- Closes the open end of the drum that holds a robot's shoulder motor, and comes off when the motor is serviced.
- Datum: centre of the drum's flat end face, heights outward.
- The face is a ring, Ø138 outside and Ø110 inside.
- It has three M3 threads on a Ø121 circle, 120° apart, one at the top.
- The motor ends 4 mm below the face, so nothing reaches into the cover.
- No working load, only knocks and hands. Indoor workshop, IP40, visible from all sides.
- 500 a year.

A light, visible lid with no load suits ABS, and 500 a year of a plain round shape carries a small injection mould.

It is a shallow dome, Ø138 to match the drum and 8.3 mm high. The wall is 2.5 mm throughout: the rim is rounded 4.5 mm outside and 2 mm inside, so the corner is no thicker than the rest. The side leans in by 0.6 mm over its height, which lets it leave the mould.

Three bosses, about 9 mm across, stand on the face at the threads. The screw heads lie in tapered sinks whose floors are 2.5 mm above the face. A pan head is 2.4 mm high, so it ends well under the surface and catches nothing. The holes are 3.4 mm, which takes up moulding scatter.

The bosses are slim, 8.6 mm at the face, to leave room for the mould's steel. Bosses of 10.6 mm would stand only 0.7 mm from the inside of the rim, and the gap would narrow to nothing about 3 mm up. The mould would need a knife edge of steel there, which soon breaks. Beside the slim bosses the steel is 1.7 mm thick at the face and 1.1 mm at 3 mm up, and it ends in a stout corner of about 70°. That leaves 1 mm of plastic round the sinks, enough for a lid without load. Filling the gap with plastic instead would make the rim over 4 mm thick there, and it would sink in visibly as it cools.

The part in FreeCAD (millimetres):

```python
"""Turret drum cover, drawn in its place on the robot: the centre of the drum's end face is at (75, -92, 335), outward is -y and up is +z."""

import math
import FreeCAD as App
import Part
from FreeCAD import Vector

SHOULDER_X, SHOULDER_Z = 75, 335
CLEAR = {3: 3.4}
COVER_WALL, COVER_BOSS, COVER_SINK = 2.5, 9, 6.6  # slim bosses leave room for stout mould steel inside the rim
DRUM_END_R = 69
DRUM_Y = -92


def corners(points):
    """The corners of a closed outline in the XZ plane. A third number is a corner's radius."""
    out = []
    for before, here, after in zip(points[-1:] + points[:-1], points, points[1:] + points[:1]):
        p, size = Vector(here[0], 0, here[1]), here[2] if len(here) > 2 else 0
        if size > 0:
            u = (Vector(before[0], 0, before[1]) - p).normalize()
            v = (Vector(after[0], 0, after[1]) - p).normalize()
            half = u.getAngle(v) / 2
            run = size / math.tan(half)
            out.append([p + u * run, p + (u + v).normalize() * (size / math.sin(half) - size), p + v * run])
        else:
            out.append([p])
    return out


def outline(points):
    """A face in the XZ plane through these corners."""
    ring, edges = corners(points), []
    for corner, following in zip(ring, ring[1:] + ring[:1]):
        if len(corner) == 3:
            edges.append(Part.Arc(*corner).toShape())
        edges.append(Part.LineSegment(corner[-1], following[0]).toShape())
    return Part.Face(Part.Wire(edges))


def turn(profile):
    """Revolves a profile of (radius, height) about the z axis."""
    return outline(profile).revolve(Vector(0, 0, 0), Vector(0, 0, 1), 360)


def bolt_circle(pcd, count):
    """Points on the drum's end face; angles count from +y toward +x."""
    angles = [2 * math.pi * k / count for k in range(count)]
    return [Vector(pcd / 2 * math.sin(a), pcd / 2 * math.cos(a), 0) for a in angles]


def round_cover(r, wall):
    """A shallow dome with a rounded rim."""
    below = 1 if wall else 0
    return turn([
        (0, -below),
        (r - wall + 0.1 * below, -below),
        (r - wall - 0.6, 6.5 - wall, 4.5 - wall),
        (r / 2, 8.3 - wall, 400),
        (0, 8.3 - wall),
    ])


# The cover is built on the XY plane with outward along +z, then put in its place
out = Vector(0, 0, 1)
screws = bolt_circle(2 * DRUM_END_R - 17, 3)
skin = round_cover(DRUM_END_R, 0)
hollow = round_cover(DRUM_END_R, COVER_WALL)

cover_bosses = [Part.makeCone(COVER_BOSS / 2 - 0.2, COVER_BOSS / 2 + 0.6, 40, p, out) for p in screws]
cover_sinks = [Part.makeCone(COVER_SINK / 2, COVER_SINK / 2 + 0.8, 40, p + out * COVER_WALL, out) for p in screws]
clearance = [Part.makeCylinder(CLEAR[3] / 2, COVER_WALL, p, out) for p in screws]

for boss in cover_bosses:
    hollow = hollow.cut(boss)

shell = skin.cut(hollow)
for cutter in cover_sinks + clearance:
    shell = shell.cut(cutter)

place = App.Placement(Vector(SHOULDER_X, DRUM_Y, SHOULDER_Z), App.Rotation(Vector(1, 0, 0), 90))
result = shell.transformed(place.toMatrix())
Part.show(result)
```
